In a robotic mower, a knob on the lid sets the cutting height through this gear and its shaft. Datum: the shaft's axis and the lower end of its bearing in the lid, heights upward.

- Bearing: 0 to 35 mm, bore 15 mm tapering to 14.3 at the top. The last 2.6 mm is a 17.3 mm recess for an O-ring of 2 mm cord.
- Below: an acetal ring gear, 68 inner teeth, module 1.5, 20 degrees, from -11 to -3, its axis 25.5 mm away. It must turn at half the knob's speed. A floor lies under its teeth at -11.
- Knob: a 12 mm socket with flats 9 mm apart, up to 48, held by a 3.9 mm screw reaching 10 mm down. The socket's end has two hollows that clear a gate's stub, 3 mm wide and 0.8 mm deep, 4 mm from the axis toward the round sides.
- A sprung nose of 4 mm radius, 8 mm wide, presses down at -2.5, 18.5 mm from the axis. It must hold nine positions over 330 degrees.

A hand may force 3 N m against the end stop. It runs dry. 20,000 a year.

Half speed against 68 teeth gives 34, on a 25.5 mm pitch radius. Forced with 3 N m, a tooth takes 3 / 0.0255 = 118 N. Over 7.5 mm of shared face that is about 28 MPa at its root, which PA6 stands, and PA6 runs dry against acetal.

Gear, shaft and detent become one moulding. Nine grooves, 41.25 degrees apart and 0.8 mm deep, lie in the gear's upper face under the sprung nose. Their radius of 4.2 mm suits its 4.

The shaft is 14 mm at the top and has the bearing's taper, which is also its draft. A 19 mm collar stops 0.2 mm below the bearing. At the upper end a cone of 18 degrees opens the O-ring on assembly, so the edges of the flats don't cut it.

A core from below hollows gear and shaft, leaving walls of about 3 mm that don't sink, but for two places. Beside the screw's hole up to 4.5 mm remains, which the gate close by keeps packed. The collar is 5 mm thick and far from the gate, so it can sink or hold voids: before the mould is made, the core must widen to 13 mm under it, up to -3.2 mm, which leaves 3 mm there too. The screw has its own hole from above, with solid material between the two, so no water passes down the middle. The gate is on the shaft's end, so the teeth fill evenly.

CAD program (CadQuery, mm):

```python
"""Pinion. Heights count from the ground under the mower: the lower end of the bearing, 0 in the brief, is at 186."""

import math
import cadquery as cq

DRAFT = 1.0
KNOB_TURN = 330
HEIGHT_STEPS = 8
MODULE = 1.5
PINION_TEETH = 34
PILOT = 3.1


def slope(height, angle=DRAFT):
    return abs(height) * math.tan(math.radians(angle))


def polar(radius, angle):
    return radius * math.cos(math.radians(angle)), radius * math.sin(math.radians(angle))


def peg(root, tip, d, draft=DRAFT):
    """A drafted boss or core pin, d across at its tip."""
    return cq.Solid.makeCone(
        d / 2 + slope(tip - root, draft), d / 2, abs(tip - root),
        cq.Vector(0, 0, root), cq.Vector(0, 0, 1 if tip > root else -1),
    )


def pilot(mouth, floor, d=PILOT):
    """The cored hole for a thread-forming screw, d across where the screw grips."""
    return peg(mouth, floor, d + 0.1 - 2 * slope(floor - mouth, 0.6), 0.6)


def with_flats(d, flats, z=0.0):
    """A round section with two flats, flats apart along x."""
    x, y = flats / 2, math.sqrt(d * d - flats * flats) / 2
    return (
        cq.Workplane("XY", origin=(0, 0, z))
        .moveTo(x, y)
        .threePointArc((0, d / 2), (-x, y))
        .lineTo(-x, -y)
        .threePointArc((0, -d / 2), (x, -y))
        .close()
        .val()
    )


SHAFT_LOW, SHAFT_TOP, SHAFT_R = 186, 221, 7  # the knob shaft's bearing in the lid; its radius at the O-ring
DETENT_R = 18.5
RING_LOW, RING_TOP = 175, 183
KNOB_DRIVE, KNOB_DRIVE_TOP = (12, 9), 234  # the shaft's end: diameter and flats
SHAFT_CONE = 3  # a cone of 18 degrees leads the shaft into its O-ring


def shaft_cone():
    return cq.Solid.makeCone(SHAFT_R, KNOB_DRIVE[0] / 2, SHAFT_CONE, cq.Vector(0, 0, SHAFT_TOP + 0.2))


PINION_LOW, PINION_TOP, BACKLASH = RING_LOW + 0.5, RING_TOP + 0.5, 0.3
NOTCH_R, NOTCH_DEEP = 4.2, 0.8
DETENT_WIDE = 8


def gear_outline(teeth, addendum, dedendum, extra, z):
    """Involute teeth of 20 degrees, one of them pointing to -y; extra thickens each at the pitch circle."""
    pitch = MODULE * teeth / 2
    base, tip, root = pitch * math.cos(math.radians(20)), pitch + addendum * MODULE, pitch - dedendum * MODULE

    def half_tooth(r):
        turn = math.acos(min(base / r, 1))
        return math.degrees((math.pi * MODULE / 2 + extra) / (2 * pitch) + math.tan(math.radians(20)) - math.radians(20) - math.tan(turn) + turn)

    outline = cq.Workplane("XY", origin=(0, 0, z))
    for k in range(teeth):
        at = 270 + k * 360 / teeth
        rise, fall = [[polar(r, at + side * half_tooth(r)) for r in (root, pitch, tip)] for side in (-1, 1)]
        outline = outline.lineTo(*rise[0]) if k else outline.moveTo(*rise[0])
        outline = outline.threePointArc(rise[1], rise[2]).lineTo(*fall[2]).threePointArc(fall[1], fall[0])
    return outline.close()


low, web, half = PINION_LOW, PINION_TOP - 3.2, DETENT_WIDE / 2 + 0.6
drive = cq.Solid.makeLoft(
    [with_flats(KNOB_DRIVE[0] + g, KNOB_DRIVE[1] + g, z) for g, z in ((0.25, SHAFT_TOP), (0, KNOB_DRIVE_TOP))],
    True,
)
pinion = (
    gear_outline(PINION_TEETH, 1, 1.25, -BACKLASH / 2, low)
    .extrude(PINION_TOP - low)
    .union(peg(PINION_TOP, SHAFT_LOW - 0.2, 19))
    .union(peg(SHAFT_LOW - 0.2, SHAFT_TOP + 0.2, 2 * SHAFT_R, 0.55))
    .union(shaft_cone())
    .union(drive)
    .cut(peg(low, web, 41))
    .cut(peg(web, SHAFT_TOP - 0.4, 8.4, 0.6))
    .cut(pilot(KNOB_DRIVE_TOP, KNOB_DRIVE_TOP - 10.8))
)
for k in range(HEIGHT_STEPS + 1):
    way = cq.Vector(*polar(1, 90 - k * KNOB_TURN / HEIGHT_STEPS), 0)
    start = way * (DETENT_R - half) + cq.Vector(0, 0, PINION_TOP - NOTCH_DEEP + NOTCH_R)
    pinion = pinion.cut(cq.Solid.makeCylinder(NOTCH_R, 2 * half, start, way))

result = pinion
```
